Job: the hinge bush that passes through a folding outrigger arm.

The arm is a square steel tube, 50.8 outside with 4.76 walls, its corners rounded to 9.5 outside and 4.8 inside. A 38 hole for the boss goes through its top and bottom walls. The arm turns on a 20 mm shoulder screw between two fixed leaves that are 54 apart. Take the middle of that gap as datum; tube and boss are centred on it. The boss, not the tube, should run against the leaves.

A foot 470 from the pin pushes up with 4.5 kN, so the joint between boss and tube must carry 2.1 kNm across the pin. The arm is folded by hand a few times a day, in mud and rain. Nothing may stand out beyond the ends of the boss. We build 300 a year.

The 2.1 kNm reaches the boss as a pair of forces in the tube's two walls, 46 mm apart: 45.7 kN each. A fillet weld on the outside would stand in the way of the leaves, so the weld has to lie inside the wall.

I turn the boss from S355 bar to 37.8 mm and bevel both ends by 6 mm. The boss is 53.2 mm long and stands 1.2 mm out of the tube on each side, so the bevel reaches 4.8 mm deep, the full wall where the tube is flat. At the sides the hole runs into the rounded corners: there the weld is 4.3 mm deep, and the last 1.1 mm of wall stays unwelded at the root. The weld fills the bevel and is dressed flush. Its ring of π × 37.8 × 4.76 = 565 mm² sees 81 MPa, or 90 MPa if it were only 4.3 mm deep all round.

The length leaves 0.8 mm of play between the leaves. The 20 mm bore is reamed after welding, since the heat would close it, and has 0.5 mm chamfers.

CAD program (build123d, mm):

```python
"""Arm boss."""

from functools import cache
from build123d import *

STAB_GAP = 27
ARM_BOSS_HOLE = 38
ARM_BOSS_BEVEL = 6
X, Y, Z = Vector(1, 0, 0), Vector(0, 1, 0), Vector(0, 0, 1)
ON_BASE = (Align.CENTER, Align.CENTER, Align.MIN)
CUT = Mode.SUBTRACT


def aim(at, z, x=None):
    """A place whose z axis points that way."""
    z = Vector(z)
    return Location(Plane(at, x_dir=x if x is not None else Y if abs(z.X) > 0.99 else X - z * (z.X / z.dot(z)), z_dir=z))


def rod(d, length, at=(0, 0, 0), way=Z, mode=Mode.ADD):
    with Locations(aim(at, way)):
        Cylinder(d / 2, length, align=ON_BASE, mode=mode)


def drill(d, depth, at, way):
    rod(d, depth, at, way, CUT)


@cache
def make_arm_boss():
    """Its ends are bevelled for a weld through the flat wall of the arm, which is dressed flush.

    z runs along the pin from the boss's lower end, 26.6 below the middle of the gap.
    """
    with BuildPart() as p:
        rod(ARM_BOSS_HOLE - 0.2, 2 * STAB_GAP - 0.8)
        chamfer(p.edges().filter_by(GeomType.CIRCLE), ARM_BOSS_BEVEL)
        drill(20, 2 * STAB_GAP, (0, 0, 0), Z)
        chamfer(p.edges().filter_by(GeomType.CIRCLE).group_by(SortBy.RADIUS)[0], 0.5)
    return p.part


result = make_arm_boss()
```
